This is the main body of an adjustable walking cane, from the height lock up to the handle. Heights are from its lower end, on the axis of its straight part.

- A leg slides inside. Its head is 22.6 mm across, with sprung lips of 23.3 mm, and travels up to 382 mm.
- An 8.2 mm snap pin on the leg locks at ten heights: 22 mm, then every 25.4 mm, on the side of the handle's free end.
- A nut, M26 x 1, engages the lowest 7 mm and needs 2 mm more for tightening.
- The handle's socket is level, 27.4 mm across and 82 mm deep. Its axis is at 624.7 mm and its floor 51.6 mm past the shaft's axis. The mouth is let out 3.8 mm on the underside, 14 mm deep.
- Load: 1,110 N downward, 26 mm past the axis on the free-end side.
- Outdoor use, pale timber colour, 150 a year.

The handle has to cross back over the shaft, so the neck swings out first: 28 degrees one way, a 62 mm slant, 7 degrees back at 560 mm radius, then a 111 degree turn at 54 mm, two tube diameters. The centre line goes out 67 mm, so the load's lever is 93 mm. On a 27 x 2 tube that is 104,000 / 915 = 114 MPa, about half the yield of 6061-T6.

The bore is 23 mm, which leaves the leg's head 0.2 mm a side and presses its lips in. The straight part is 409 mm, clear of the leg's 382. The thread takes the lowest 9 mm and leaves 0.9 mm of wall at its root. The holes are 8.5 mm and go through one wall, so the far side stays whole.

The tube is solution-treated, threaded, bent over a mandrel while still soft from the quench, aged to T6, drilled in a jig, and powder-coated with thread, bore and glue seat masked.

CAD program (OpenSCAD, mm):

```openscad
// Upper shaft, with its lower end at the origin.
//
// Sizes that end in _AT are heights above the sole of the cane's foot, with the snap pin in the third hole.

$fn = 96;

HOLES = 10;
HOLE_PITCH = 25.4;
HOLE_D = 8.5;
HOLE_AT = 321;
SHAFT_D = 27;
SHAFT_WALL = 2;
SHAFT_BORE = SHAFT_D - 2 * SHAFT_WALL;
SHAFT_AT = 299;
THREAD_D = 26; // M26 x 1 (DIN 13) for the nut
THREAD_L = 9;
NECK_AT = 708;
NECK_R = 2 * SHAFT_D; // the tightest that the tube bends to
NECK_ANGLE = 28;
SLANT = 62;
SWEEP_R = 560;
SWEEP_ANGLE = 7;
TURN_ANGLE = 90 + NECK_ANGLE - SWEEP_ANGLE;
SOCKET_L = 82; // the tube bottoms here
TURN_IN_GRIP = 17; // the neck's turn ends this far inside the socket's mouth
TUBE_IN_GRIP = SOCKET_L - TURN_IN_GRIP;

BEND_STEP = 3; // longest facet along a bend's centre line
eps = 0.01;

function hole_heights() =
    [for (i = [0 : HOLES - 1]) HOLE_AT - SHAFT_AT + i * HOLE_PITCH];

function last(list) = list[len(list) - 1];

// A station is [y, z, heading], with the heading in degrees from +y towards +z.
function straight(from, length) =
    [[from[0] + length * cos(from[2]), from[1] + length * sin(from[2]), from[2]]];

// Stations of a bend that turns left by turn, or right if turn is negative.
function bend(from, radius, turn) =
    let (
        r = sign(turn) * radius,
        y = from[0] - r * sin(from[2]),
        z = from[1] + r * cos(from[2]),
        steps = ceil(radius * abs(turn) * PI / 180 / BEND_STEP)
    )
    [for (i = [1 : steps])
        let (heading = from[2] + turn * i / steps)
        [y + r * sin(heading), z - r * cos(heading), heading]];

// Of the upper shaft, from its lower end to the floor of the grip's socket.
function centre_line() =
    let (
        start = [0, 0, 90],
        lower = straight(start, NECK_AT - SHAFT_AT),
        neck = bend(last(lower), NECK_R, -NECK_ANGLE),
        slant = straight(last(neck), SLANT),
        broad = bend(last(slant), SWEEP_R, SWEEP_ANGLE),
        turn = bend(last(broad), NECK_R, TURN_ANGLE),
        end = straight(last(turn), TUBE_IN_GRIP)
    )
    concat([start], lower, neck, slant, broad, turn, end);

function ring(station, d) =
    [for (j = [0 : $fn - 1])
        let (a = 360 * j / $fn, u = d / 2 * sin(a))
        [
            d / 2 * cos(a),
            station[0] + u * sin(station[2]),
            station[1] - u * cos(station[2])
        ]];

// The skin runs up the outside and back down the bore.
module tube(path, d, bore) {
    n = len(path);
    rings = concat(
        [for (i = [0 : n - 1]) ring(path[i], d)],
        [for (i = [n - 1 : -1 : 0]) ring(path[i], bore)]
    );
    count = len(rings);

    polyhedron(
        points = [for (r = rings) for (p = r) p],
        faces = [
            for (i = [0 : count - 1])
                for (j = [0 : $fn - 1])
                    let (
                        a = i * $fn,
                        b = ((i + 1) % count) * $fn,
                        k = (j + 1) % $fn
                    )
                    [a + j, b + j, b + k, a + k]
        ],
        convexity = 6
    );
}

module shaft() {
    tube(centre_line(), SHAFT_D, SHAFT_BORE);
}

// down to the thread
module thread() {
    difference() {
        translate([0, 0, -eps])
            cylinder(r = SHAFT_D, h = THREAD_L + eps);
        translate([0, 0, -2 * eps])
            cylinder(d = THREAD_D, h = THREAD_L + 4 * eps);
    }
}

module holes() {
    for (z = hole_heights())
        translate([0, -SHAFT_D / 2 - eps, z])
            rotate([-90, 0, 0])
                cylinder(d = HOLE_D, h = SHAFT_D / 2 + eps);
}

difference() {
    shaft();
    thread();
    holes();
}
```
